Design the piece between a robot's waist reducer and its shoulder casting. Datum: waist axis and reducer output face, x forward.

- Below: output spigot 86 mm across; twelve M4 threads on a 77 mm circle, the first 15° from x; a 4 mm dowel at (38.5, 0). The fixed base lies 4 mm under the datum, and its lip seal rubs on the underside of this piece, about 58 mm from the axis.
- Centre: a wire tube, 35 mm across, rises 12 mm.
- Above, at 26 mm: the shoulder, with a 96 mm bore 6 mm deep, an O-ring round the bore's mouth, M6 threads at (±56, ±38), M6 clearance holes at (−35, ±64.5) and (−3, ±64.5), and a slot for a 4 mm dowel at (62, 20).
- Front rim, 88 mm out and 7 mm up: a stop dog with a round-ended foot, 44 × 14 × 11 mm, on two M6 screws 30 mm apart. It takes 9 kN sideways.
- Inside: M3 threads for a wire bracket at (±5.5, −22.5) and valve posts at (−32, ±18.5).
- A 4 mm zero gauge passes at (−50, −63). Users may add dogs round the rim. A plate with the zero mark is riveted to the rim, 16 mm up, in three 3 mm holes at −94°, −80° and −70° from x.

Peak torque is 178 N m.

Nearly every interface is round about one axis, so this is a turned disc of 6061-T6, 176 mm across and 29 mm high without its spigot, with the screw holes made afterwards.

A 3 mm recess centres it on the reducer. Above that a 9 mm floor takes the twelve M4 screws. At 3.9 kN each and friction of 0.15 they hold 12 × 3,900 × 0.15 × 0.0385 = 270 N m, against 178. The dowel only clocks, so its slot is 1 mm longer than wide, toward the axis.

The 88 mm well over the floor gives room for screw heads, the wire bracket and the valve posts. Its rim continues as a 95.9 mm spigot that centres the shoulder. Four M6 screws come from below through deep counterbores, with 10 mm under their heads; four more enter threads from above.

The dog's foot is let in 11 mm at its middle and 8 mm at its ends, where the rim curves away, so the end of the pocket takes the sideways blow. Eleven more M6 holes round the rim take extra dogs.

The model, in CadQuery:

```python
"""Turntable. Heights count from the underside of the base: the reducer's output face, the brief's datum, is at z = 224."""

from math import cos, radians, sin, tan
import cadquery as cq


def polar(r, angle):
    return r * cos(radians(angle)), r * sin(radians(angle))


J1_FACE = 224  # reducer's output face
TABLE_RADIUS, TABLE_TOP = 88, 250
OUT, OUT_CIRCLE, OUT_BOLTS, BORE, WALL = 86, 77, 12, 29, 9
PILOT = 3
PLAY = 0.02
DOWEL = (4, 10)
CABLE_WAY = 6.5
LEDGE_SCREWS = [(x, y) for x in (-35, -3) for y in (-64.5, 64.5)]
TABLE_SCREWS = [(x, y) for x in (-56, 56) for y in (-38, 38)]  # from beneath
TABLE_SPIGOT, TABLE_PILOT, TABLE_PLAY, TABLE_WELL, TABLE_DOWEL, TABLE_GRIP = 96, 5, 0.1, 88, (62, 20), 10
DOG_HEIGHT, SPARE_DOG_HEIGHT, DOG_ANGLES = 231, 226.5, range(30, 360, 30)  # plugged holes for curved dogs, on three screws each, that narrow the range
MARK_HEIGHT, MARK_ANGLES = 240, (-94, -80, -70)  # rivet holes for the plate with J1's zero mark
VALVE_AT = -42
VALVE_SCREWS = [(-18.5, 10), (18.5, 10)]
DOG_SEAT = 11
DOG_FOOT = 7
DOG_SCREWS = [(-15, 0), (15, 0)]
ZERO_PIN = 4
ZERO = (-50, -63)
BRACKET_HOLES = [(10.5, -5.5), (10.5, 5.5)]
PITCH = {3: 0.5, 4: 0.7, 5: 0.8, 6: 1, 8: 1.25}
CLEAR = {3: 3.4, 4: 4.5, 5: 5.5, 6: 6.6, 8: 9}


def drilled(d, depth, kind):
    """The drill's diameter, and how deep it runs at that diameter."""
    if kind == "tap":
        return round(d - PITCH[d] + 0.01, 1), depth + 2 * PITCH[d]
    return (round(d - 0.2, 1), depth + 1) if kind == "ream" else (d, depth)


def thread_for(m, engaged):
    return round(engaged + 1.5 * PITCH[m] + 0.2, 1)


def holes(plane, spots, d, depth, kind="drill"):  # drill, tap, ream
    core, deep = drilled(d, depth, kind)
    point = core / 2 * tan(radians(20))
    step = [(core / 2, -depth), (d / 2, -depth)] if core < d else []
    tool = (
        cq.Workplane("XZ")
        .polyline([(0, -deep - point), (core / 2, -deep), *step, (d / 2, 0), (0, 0)])
        .close()
        .revolve()
        .val()
    )
    return cq.Workplane(plane).pushPoints(spots).eachpoint(lambda loc: tool.moved(loc), True)


def mirrored(spots):
    return [(u, -v) for u, v in spots]


def table_rim(angle, z):
    return cq.Plane((*polar(TABLE_RADIUS, angle), z), (0, 0, 1), (*polar(1, angle), 0))


TABLE_FACE = cq.Plane((0, 0, TABLE_TOP), (1, 0, 0), (0, 0, 1))
TABLE_BRACKET = cq.Plane((0, -12, J1_FACE + WALL), (0, -1, 0), (0, 0, 1))
VALVE_FOOT, VALVE_POSTS = cq.Plane((VALVE_AT, 0, J1_FACE + WALL), (0, 1, 0), (0, 0, 1)), mirrored(VALVE_SCREWS)
DOG_PLANE = cq.Plane((TABLE_RADIUS - DOG_SEAT, 0, DOG_HEIGHT), (0, 1, 0), (1, 0, 0))

low, top, spigot = J1_FACE - PILOT, TABLE_TOP + TABLE_PILOT, (TABLE_SPIGOT - TABLE_PLAY) / 2
way, floor = (BORE + CABLE_WAY) / 2, J1_FACE + WALL
outside = [
    (TABLE_RADIUS - 1, low),
    (TABLE_RADIUS, low + 1),
    (TABLE_RADIUS, TABLE_TOP - 5),
    (TABLE_RADIUS - 5, TABLE_TOP),
    (spigot, TABLE_TOP),
    (spigot, top - 0.5),
    (spigot - 0.5, top),
]
inside = [
    (OUT / 2 + 0.5, low),
    (OUT / 2, low + 0.5),
    (OUT / 2, J1_FACE),
    (way + 0.5, J1_FACE),
    (way, J1_FACE + 0.5),
    (way, floor - 0.5),
    (way + 0.5, floor),
    (TABLE_WELL / 2, floor),
    (TABLE_WELL / 2, top),
]
piece = cq.Workplane("XZ").polyline(outside + inside[::-1]).close().revolve()

# output screws
output = cq.Workplane("XY", origin=(0, 0, J1_FACE))
piece = piece.cut(
    output.polarArray(OUT_CIRCLE / 2, 180 / OUT_BOLTS, 360, OUT_BOLTS).circle(CLEAR[4] / 2).extrude(WALL + 3)
)

# For a pin that clocks a piece on its pilot: long toward the pilot's axis.
pin = DOWEL[0] + 2 * PLAY
piece = piece.cut(output.center(OUT_CIRCLE / 2, 0).slot2D(1 + pin, pin).extrude(DOWEL[1] / 2 + 0.5))

# shoulder screws and their heads
beneath = cq.Workplane("XY", origin=(0, 0, low)).pushPoints(TABLE_SCREWS)
piece = piece.cut(beneath.circle(11 / 2).extrude(TABLE_TOP - TABLE_GRIP - low))
piece = piece.cut(beneath.circle(CLEAR[6] / 2).extrude(TABLE_TOP + 1 - low))

# ledge screws, shoulder dowel, cable bracket, valve posts
piece = (
    piece.cut(holes(TABLE_FACE, LEDGE_SCREWS, 6, thread_for(6, 9), "tap"))
    .cut(holes(TABLE_FACE, [TABLE_DOWEL], DOWEL[0], DOWEL[1] / 2, "ream"))
    .cut(holes(TABLE_BRACKET, BRACKET_HOLES, 3, thread_for(3, 5), "tap"))
    .cut(holes(VALVE_FOOT, VALVE_POSTS, 3, thread_for(3, 5), "tap"))
)

# stop dog's seat and screws
foot = 2 * (DOG_FOOT + PLAY)
piece = piece.cut(
    cq.Workplane(DOG_PLANE).slot2D(DOG_SCREWS[1][0] - DOG_SCREWS[0][0] + foot, foot).extrude(DOG_SEAT)
).cut(holes(DOG_PLANE, DOG_SCREWS, 6, thread_for(6, 11), "tap"))

# spare dogs and mark plate
for angle in DOG_ANGLES:
    piece = piece.cut(holes(table_rim(angle, SPARE_DOG_HEIGHT), [(0, 0)], 6, thread_for(6, 9), "tap"))
for angle in MARK_ANGLES:
    piece = piece.cut(holes(table_rim(angle, MARK_HEIGHT), [(0, 0)], 3, 6))

# J1 zero
piece = piece.cut(holes(TABLE_FACE, [ZERO], ZERO_PIN, TABLE_TOP - low + 1, "ream"))

result = piece
```
